A car's charging plug is held in its socket by a pin that slides 6 mm down through the socket's wall, and a driver may pull on the plug with 400 N. Heights are from the socket's axis: the well's flat is at 18.9 mm and its wall is 2.5 mm thick with a 4.5 mm bore; above it a greased silicone sleeve of 4 mm bore closes on the pin. When raised, the pin must be clear of the well, and when lowered enter it by at least 5 mm. An acetal yoke is moulded round its upper end, with material from 39 to 49.3 mm when raised, and pushes and pulls it with 25 N. The well gets wet and salty; 2,000 pins are needed a year.

The pull bends the pin where it leaves the wall. It enters the well by 5.6 mm, so the load acts about 4.05 mm from the middle of the wall: 400 x 4.05 / 6.28 = 258 MPa at 4 mm diameter. Annealed 304 can yield from about 210 MPa and would then take a set. 17-4PH in its hardened state yields at more than twice the stress and still resists salt water.

The pin is turned from ground bar, whose surface suits the silicone sleeve as it comes. It is 28 mm long. Raised, its tip stands at 19.3 mm, 0.4 mm clear of the well, and its upper end lies 8.3 mm deep in the yoke.

There a groove 3 mm across and 2 mm wide, 2.5 mm from the end, lets the acetal lock in and carry the 25 N. Both ends have 0.6 mm chamfers, so the tip finds the plug's recess and does not cut the sleeve when it is threaded through.

CAD program (FreeCAD, mm):

```python
"""Lock pin. The yoke is moulded into its groove. The origin is the middle of its tip, and z points up to the yoke."""

import FreeCAD as App
import Part
from FreeCAD import Vector

LOCK_PIN_D = 4
LOCK_PIN_L = 28
LOCK_PIN_CHAMFER, LOCK_PIN_GROOVE = 0.6, (3, 2, 2.5)  # diameter, width and distance from the end in the yoke


def make_sleeve(bore, outside, length):
    sleeve = Part.makeCylinder(outside / 2, length)
    return sleeve.cut(Part.makeCylinder(bore / 2, length))


groove, width, collar = LOCK_PIN_GROOVE
pin = Part.makeCylinder(LOCK_PIN_D / 2, LOCK_PIN_L)
pin = pin.makeChamfer(LOCK_PIN_CHAMFER, [e for e in pin.Edges if isinstance(e.Curve, Part.Circle)])
sleeve = make_sleeve(groove, 2 * LOCK_PIN_D, width)
pin = pin.cut(sleeve.translated(Vector(0, 0, LOCK_PIN_L - collar - width)))

result = pin
Part.show(result)
```
